Design the front cover of a 25 mm air cylinder, through which a 10 mm rod slides. All depths are from the cover's outer face inward.

- Housing: 30 mm seat to 4 mm depth, then a 27 mm bore to 18.5 mm. A circlip holds the outer face.
- Air enters from the side through a 5.8 mm drilling centred at 14.5 mm depth. It must reach the chamber beyond the cover.
- The piston assembly comes as near as 27.6 mm.
- Bought parts to hold: a bush 10 × 12 × 15 mm, a rod seal 10 × 16 mm needing a 5 mm groove, and a 23.5 × 2 mm O-ring.
- Up to 10 bar, about 490 N outward; rod speed 0.8 m/s.
- Moist air, 5 to 50 °C.
- Annual need: 3,000.

Every surface is round and the load is small, so I turn the cover from 6061-T6 bar and anodise it against moisture.

Only one diameter may centre it. The 26.9 mm spigot does that in the 27 mm bore, while the 29.6 mm flange is loose in its seat and only takes the thrust.

The air sets the inner half. The spigot ends at 13 mm, and an 18 mm nose continues to 26.5 mm. That leaves a ring at least 3.5 mm wide round the nose, through which air from the side drilling reaches the chamber. The piston assembly still clears the nose by 1.1 mm.

The bush is pressed into the nose, with 3 mm of wall round it. The rod seal sits nearer the outside, from 2.5 to 7.5 mm. Between it and the bush is a 10.5 mm land that doesn't touch the rod. The O-ring groove is 23.7 mm in diameter, so the 2 mm cord is squeezed to 1.65 mm.

The part in OpenSCAD (millimetres):

```openscad
// Gland. Air reaches the front chamber round its nose.

$fn = 96;

EDGE = 0.5;  // chamfer of long edges
LEAD = 0.3;  // lead-in of seats
SEAL_LEAD = 0.6;
SEAL_RAMP = 0.6 / tan(30);  // 30 degree lead-in that a seal passes
ENTRY_D = 27;
SEAT_D = 30;
SEAT_DEEP = 7.5;
CLIP_DEEP = 3.5;
COVER_FLANGE_D = SEAT_D - 0.4;
COVER_FLANGE_T = SEAT_DEEP - CLIP_DEEP;
SPIGOT_D = ENTRY_D - 0.1;  // the spigot alone centres a cover
ORING_AT = 6.5;
ORING_GROOVE_D = 23.7;
ORING_GROOVE_W = 2.65;
GLAND_SPIGOT_END = 13;
GLAND_NOSE_D = 18;
GLAND_L = 26.5;
GLAND_MOUTH_D = 13;
GLAND_LIP = 2.5;
GLAND_LAND_D = 10.5;
ROD_SEAL_D = 16;
ROD_SEAL_W = 5;
BUSH_D = 12;
BUSH_L = 15;
ROD_D = 10;
eps = 0.01;

// The half section of a hole down from y = 0, with a lead-in chamfer.
module hole(d, depth, lead) {
    polygon([
        [0, eps], [d / 2 + lead, eps], [d / 2 + lead, 0],
        [d / 2, -lead], [d / 2, -depth], [0, -depth]
    ]);
}

// The half section of a round piece, from [diameter, z] corners.
module turned(points) {
    polygon([for (p = points) [p[0] / 2, p[1]]]);
}

// The half section of a plain ring or groove.
module ring(inner, outer, start, width) {
    translate([inner / 2, start])
        square([(outer - inner) / 2, width]);
}

// Flange and spigot, from the outer face (z = 0) inward.
function cover_rim(spigot_end) = [
    [COVER_FLANGE_D - 2 * LEAD, 0],
    [COVER_FLANGE_D, LEAD],
    [COVER_FLANGE_D, COVER_FLANGE_T],
    [SPIGOT_D, COVER_FLANGE_T],
    [SPIGOT_D, spigot_end - SEAL_RAMP],
    [SPIGOT_D - 2 * SEAL_LEAD, spigot_end]
];

GLAND_OUTSIDE = concat(cover_rim(GLAND_SPIGOT_END), [
    [GLAND_NOSE_D, GLAND_SPIGOT_END],
    [GLAND_NOSE_D, GLAND_L - EDGE],
    [GLAND_NOSE_D - 2 * EDGE, GLAND_L]
]);

module gland() {
    rotate_extrude()
        difference() {
            turned(concat([[GLAND_LAND_D, 0]], GLAND_OUTSIDE, [[GLAND_LAND_D, GLAND_L]]));
            ring(ORING_GROOVE_D, ENTRY_D, ORING_AT, ORING_GROOVE_W);
            ring(ROD_D, ROD_SEAL_D, GLAND_LIP, ROD_SEAL_W);
            mirror([0, 1])
                hole(GLAND_MOUTH_D, GLAND_LIP + eps, LEAD);
            translate([0, GLAND_L])
                hole(BUSH_D, BUSH_L, EDGE);
        }
}

gland();
```
